On top of a pump's case, 2,000 a year, this part carries two stacked tube clamps and leads away what a split tube spills, some 20 mL/min of water or ethanol. From the case's top and the rotor's axis, a 28 mm bearing housing with an O-ring round it rises 21.5, a 68 mm disc turns from 22.5 to 26.5 up, and M4 screws at (±42.5, 0), with 9 mm sealing washers under their heads, reach the case. The clamps start 27 up, on 8 mm posts at (50.5, -15.5), (-41.5, -60.5) and (-54, -27.5), which each clamp pulls sideways with up to 60, 140 and 85 N, beside a 4 mm stop pin at (-51.2, -35); tube holders screw on at (±43.5, 40.5) and (±34.5, 43.5), an 8.5 mm drain pipe leaves at the rear, 13 up, and a finger must reach the lower clamp's catch at (-63, 5).

A well, a tower and six bosses in one piece call for moulding. Acetal stands water and ethanol, and grips pressed-in posts. The shell is 27 mm high with 3 mm walls, cored from below, with 1 degree of draft.

The well is 71 mm across at the top, so liquid passes the disc's edge. Its floor falls 1 degree to the drain, and it runs empty. The tower round the bearing housing is 21 mm high. If the hose is blocked, the well holds about 30 mL before liquid reaches the tower's rim. The pockets of the two M4 screws open into the well too.

Each post is pressed 14 mm deep into a 7.9 mm socket, and a hole through the boss's floor lets a screw hold it from below. Sockets, stop pin hole and the tower's 28 mm bore are finished in one set-up, because the clamps must line up with the rotor. A round scoop in the left edge makes room for a finger at the lower catch.

CAD program (CadQuery, mm):

```python
"""Base. A shell with a spill well round the rotor; its seat, sockets and drain hole are machined."""

from math import atan2, cos, degrees, radians, sin, tan
import cadquery as cq

SIDES = (-1, 1)
BASE_DRAFT = 1


def polar(r, angle, about=(0, 0)):
    return about[0] + r * cos(radians(angle)), about[1] + r * sin(radians(angle))


HOUSING_D = 28
GROOVE = (2, 1.2)
BOSS_RING = 5
BASE_H, BASE_WALL, BASE_EDGE = 27, 3, 0.8
BASE_HALF = [(48, -66.5), (60, -30), (60, 20), (48, 56.5)]
WELL_R, WELL_FALL, TOWER_H, BOSS_L = 35.5, 1, 21, 17  # the floor falls 1 degree to the drain
SCOOP, SCOOP_R = (-66, 6, BASE_H + 4), 13  # room for a finger on the lower catch alone
HEAD_SCREWS, HEAD_SINK = [(x * 42.5, 0) for x in SIDES], 10.5
DRAIN_Z = 13
PIPE_BORE = 6
PIPE_IN = 31.5
PIPE_HOLE = 8.4
WELL_FLOOR = DRAIN_Z - PIPE_BORE / 2
WALL = 2.5
POST_D = 8
POST_SEAT = BOSS_L - BASE_WALL
SOCKET_D = POST_D - 0.1
SHOE_POST, LEVER_POST, CATCH_POST = (50.5, -15.5), (-41.5, -60.5), (-54, -27.5)
POSTS = [SHOE_POST, LEVER_POST, CATCH_POST]
TIE_WAY = degrees(atan2(LEVER_POST[1] - CATCH_POST[1], LEVER_POST[0] - CATCH_POST[0]))
STOP_R = 8
STOP_D = 4
STOP_SEAT = 15
STOP_HOLE = 3.95
STOP_PIN = polar(STOP_R, TIE_WAY, CATCH_POST)
HOLDER_SCREWS = [(43.5, 40.5), (34.5, 43.5)]


def turned(*profile):
    """Revolves a profile of (radius, z) about Z."""
    return cq.Workplane("XZ").polyline(profile).close().revolve(360, (0, 0, 0), (0, 1, 0))


def tower_mouth():
    """Leads the housing's O-ring into the tower from below"""
    floor = WELL_FLOOR - BASE_WALL
    return turned((0, 0), (HOUSING_D / 2 + 0.8, 0), (HOUSING_D / 2 + 0.6, floor), (HOUSING_D / 2 - 0.6, floor + 2.5), (0, floor + 2.5))


def cones(places, bottom, top, length, z):
    """Cones that reach down from height z."""
    cone = cq.Solid.makeCone(bottom, top, length)
    return (
        cq.Workplane(origin=(0, 0, z - length))
        .pushPoints(places)
        .eachpoint(lambda loc: cone.moved(loc), True)
    )


def flared(place, width, depth, z, height):
    """A block that widens upwards by the draft."""
    growth = 2 * height * tan(radians(BASE_DRAFT))
    return (
        cq.Workplane(origin=(*place, z))
        .rect(width, depth)
        .workplane(offset=height)
        .rect(width + growth, depth + growth)
        .loft()
    )


machined = True

under, floor = BASE_H - BASE_WALL, WELL_FLOOR - BASE_WALL
outline = [*BASE_HALF, *[(-x, y) for x, y in reversed(BASE_HALF)]]
plan = cq.Sketch().polygon([*outline, outline[0]]).vertices().fillet(1.5)
outside = (
    cq.Workplane()
    .placeSketch(plan)
    .extrude(BASE_H, taper=BASE_DRAFT)
    .faces(">Z")
    .edges()
    .fillet(BASE_EDGE)
)
cavity = (
    cq.Workplane()
    .polyline(outline)
    .close()
    .offset2D(-BASE_WALL, "intersection")
    .extrude(under, taper=BASE_DRAFT)
)
base = outside.cut(cavity)

for places, r, length in (([(0, 0)], WELL_R + WALL, under - floor), (HEAD_SCREWS, 6, under), (HEAD_SCREWS, 7.2, HEAD_SINK),
                          (POSTS, 6.7, POST_SEAT), ([STOP_PIN], 4.4, POST_SEAT)):
    # well and bosses
    base = base.union(cones(places, r - length * tan(radians(BASE_DRAFT)), r, length, under))

# ties the shoe's boss to the wall
base = base.union(flared((SHOE_POST[0] + 5.5, SHOE_POST[1]), 4, 8, BASE_H - BOSS_L, BOSS_L - 1))

base = (
    base.union(cq.Workplane(origin=SCOOP).sphere(SCOOP_R + BASE_WALL))
    .cut(cq.Workplane(origin=SCOOP).sphere(SCOOP_R))
    .intersect(outside)
)

fall = cq.Plane(
    origin=(0, -WELL_R, WELL_FLOOR),
    xDir=(1, 0, 0),
    normal=(0, -sin(radians(WELL_FALL)), cos(radians(WELL_FALL))),
)
well = cones([(0, 0)], WELL_R - 0.3, WELL_R, BASE_H - floor, BASE_H).intersect(
    cq.Workplane(fall).rect(6 * WELL_R, 6 * WELL_R).extrude(BASE_H)
)
base = base.cut(well)

# tower that keeps spills from the bearings
tower = (
    cq.Workplane(origin=(0, 0, WELL_FLOOR))
    .circle(HOUSING_D / 2 + WALL)
    .extrude(TOWER_H - WELL_FLOOR, taper=BASE_DRAFT)
)
base = base.union(tower)

base = base.cut(cones(HEAD_SCREWS, 4.6, 4.8, HEAD_SINK, BASE_H))
base = base.cut(cones(HEAD_SCREWS, 2.3, 2.6, BASE_H, BASE_H))
for s in SIDES:  # the screws' pockets drain into the well
    base = base.cut(flared((s * (WELL_R + 1), 0), 5, 3, BASE_H - HEAD_SINK, HEAD_SINK))

# an O-ring in each foot seals the screw hole in the case's top
base = base.cut(
    cq.Workplane().pushPoints(HEAD_SCREWS).circle(BOSS_RING / 2 + GROOVE[0] - 0.3).extrude(GROOVE[1])
)
base = base.cut(
    cq.Workplane()
    .pushPoints([(s * x, y) for x, y in HOLDER_SCREWS for s in SIDES])
    .circle(1.6)
    .extrude(BASE_H)
)

base = base.cut(cones([(0, 0)], HOUSING_D / 2 - 0.7, HOUSING_D / 2 - 0.2, BASE_H, BASE_H))
base = base.cut(tower_mouth())
base = base.cut(cones(POSTS, POST_D / 2 - 0.3, POST_D / 2 - 0.1, POST_SEAT - 0.2, BASE_H))
base = base.cut(cones(POSTS, 2.2, 2.4, BOSS_L, BASE_H))
# room for the screws' heads beside the wall
base = base.cut(cones(POSTS, 3.9, 3.7, BASE_H - BOSS_L, BASE_H - BOSS_L))
base = base.cut(cones([STOP_PIN], STOP_D / 2 - 0.3, STOP_D / 2 - 0.15, STOP_SEAT + 0.7, BASE_H))

if machined:
    top = cq.Workplane(origin=(0, 0, BASE_H))
    front = cq.Workplane("XZ", origin=(0, BASE_HALF[0][1], DRAIN_Z))
    base = base.copyWorkplane(top).pushPoints([(0, 0)]).hole(HOUSING_D)
    base = base.copyWorkplane(top).pushPoints(POSTS).hole(SOCKET_D, POST_SEAT)
    base = base.copyWorkplane(top).pushPoints([STOP_PIN]).hole(STOP_HOLE, STOP_SEAT)
    base = base.copyWorkplane(front).pushPoints([(0, 0)]).hole(PIPE_HOLE, PIPE_IN + 1.3)

result = base
```
